To keep a toy car's wheels centred on its body, a loose piece on each end of the 4.5 mm axle takes up the room between bearing and hub. Measured from the car's middle, the 6 mm bearing tube ends at 41 mm, the foam that grips it ends at 40 mm, and the hub's flat nose, 7.5 mm across, is at 49 mm. The axle should float sideways by 1 to 2 mm in all, the bearing tube must not be able to creep far through the foam, side loads stay below the car's weight of 1 N, and 80,000 pieces a year are needed.

There is 8 mm between tube and hub on each side. A ring 7.3 mm long leaves 0.7 mm, so the axle floats by 1.4 mm in all: enough that the hubs don't rub when the foam is pushed up unevenly.

The outside is 7.5 mm, the same as the hub's nose and wider than the 6 mm tube. If the tube creeps by 1 mm, the ring's outer edge meets the foam and stops it there.

The 4.8 mm bore is loose on the axle, so the ring can turn with the hub or stand still. Polypropylene tube slides dry at these loads. It is cut to length with no chamfer, since the ring enters nothing.

CAD program (CadQuery, mm):

```python
"""Thrust ring. The origin is the ring's own middle, not the car's; z runs along the axle."""

import cadquery as cq

TRACK = 114
WHEEL_T = 6
END_PLAY = 1.4  # of each axle
BEARING_BORE = 4.8
BEARING_PROUD = 1
RING_D = 7.5
HUB_H = 5
HUB_X = (TRACK - WHEEL_T) / 2
FOAM_T = 10
FRAME_GAP = 40
FRAME_X = FRAME_GAP / 2 + FOAM_T
BEARING_L = 2 * (FRAME_X + FOAM_T + BEARING_PROUD)
RING_L = HUB_X - HUB_H - (BEARING_L + END_PLAY) / 2  # the rings keep the wheels centred on the body

result = (
    cq.Workplane("XY")
    .circle(RING_D / 2)
    .circle(BEARING_BORE / 2)
    .extrude(RING_L / 2, both=True)
)
```
